Between bouts, a fighting robot's battery is changed through a hatch low on its back, without tools. Datum is the chest's rear face, at its middle and lower edge. The pack, 85 x 29 x 17 mm and 115 g, lies crosswise on a floor at height 2 and ends 0.3 mm inside the face. Two foam pads, 14 x 6 x 2.4 mm, must press it forward when squeezed to 1.6 mm. The chest is 102 mm wide, with M3 threads at ±47.2 mm, height 9; another cover begins at height 19.8. The battery's plug, 15.5 mm wide, hangs at +27 mm; when drawn down its body reaches height 10 and dips 1.4 mm into the hatch's thickness. The pack's lead leaves at the bottom, near -10 mm, and the bay needs air. In a fall on the back the pack pushes out with an estimated 45 N. One hatch a year is enough.

A flat plate does this job, 102 x 19.4 x 3 mm, milled from ABS. It leaves 0.4 mm to the cover above. Two plain holes take thumb screws.

The pads sit in recesses 1.3 mm deep at ±28 mm. With the 0.3 mm gap that gives the 1.6 mm they are to be squeezed to, and the recess keeps them in place.

The cut-outs follow the wiring. A notch from the top, 20.5 mm wide and down to height 10, lets the plug be drawn down; one from the bottom, 26 mm wide, passes the lead. Two slots let air in.

In a fall, once the pack has moved 0.3 mm, its ends rest on the hatch about 6 mm from the screws. So 22.5 N x 6 mm = 135 N mm bends the plate from end to end. The weakest section lies under the plug's notch, where 10 mm of height remain, partly recessed to 1.7 mm. It sees about 20 MPa, half of what ABS bears.

The part in OpenSCAD (millimetres):

```openscad
/*
Battery hatch. Two thumb screws hold it, and its pads press the battery to its stops. The battery's lead comes out under it.

x is the robot's left, y its back, z up. The origin lies 42 mm in front of the chest's rear face, at its middle and lower edge.
*/

$fn = 96;
eps = 0.01;

LOOSE = 0.3;
CORNER = 2.4;  // inside radii that the cutters leave
FINE = 1.25;
THICK = 3.04;
CLEARANCE = 3.4;
CHEST_OUT = 51;
CHEST_BACK = 42;
FLOOR_Z = -1;
FLOOR_TOP = FLOOR_Z + THICK;
BACK_SCREW_X = 47.2;
BATTERY = [85, 29, 17];
BATTERY_PLAY = 0.7;
BAY_TOP = FLOOR_TOP + BATTERY[2] + BATTERY_PLAY;
HATCH_T = 3;
HATCH_SCREW_Z = 9;
PAD = [14, 6, 2.4];  // foam pads behind the battery, squeezed to 1.6
PAD_AT = [28, 5.4];
PAD_SEAT = 1.3;
XT60 = [15.5, 8.2];
XT60_NOSE = 7.7;
XT60_GRIP = 8;
BATTERY_MOUTH = [27, 26];

// Places an (x, z) profile at depth y; it extrudes forward.
module front(y) {
    translate([0, y, 0]) rotate([90, 0, 0]) children();
}

module rounded_rectangle(width, height, r) {
    offset(r = r) square([width - 2 * r, height - 2 * r], center = true);
}

module slot(length, width) {
    hull()
        for (s = [1, -1])
            translate([s * (length - width) / 2, 0]) circle(d = width);
}

module outline() {
    height = BAY_TOP - LOOSE;
    difference() {
        translate([0, height / 2]) rounded_rectangle(2 * CHEST_OUT, height, 3);
        // the plug is drawn down into this notch
        translate([BATTERY_MOUTH[0], BATTERY_MOUTH[1] - XT60_GRIP - XT60_NOSE - LOOSE + 15 / 2])
            rounded_rectangle(XT60[0] + 5, 15, CORNER);
        translate([-7, 0]) rounded_rectangle(26, 15, 3);
        for (x = [-11, 7])
            translate([x, 13.5]) slot(14, 2.5);
    }
}

difference() {
    front(CHEST_BACK + HATCH_T) linear_extrude(HATCH_T) outline();

    // pad seats
    front(CHEST_BACK + PAD_SEAT)
        linear_extrude(PAD_SEAT + eps)
            for (s = [1, -1])
                translate([s * PAD_AT[0], PAD_AT[1]])
                    rounded_rectangle(PAD[0] + 0.8, PAD[1] + 0.8, FINE);

    // thumb screws
    front(CHEST_BACK + HATCH_T + eps)
        for (s = [1, -1])
            translate([s * BACK_SCREW_X, HATCH_SCREW_Z, 0])
                cylinder(d = CLEARANCE, h = HATCH_T + 2 * eps);
}
```
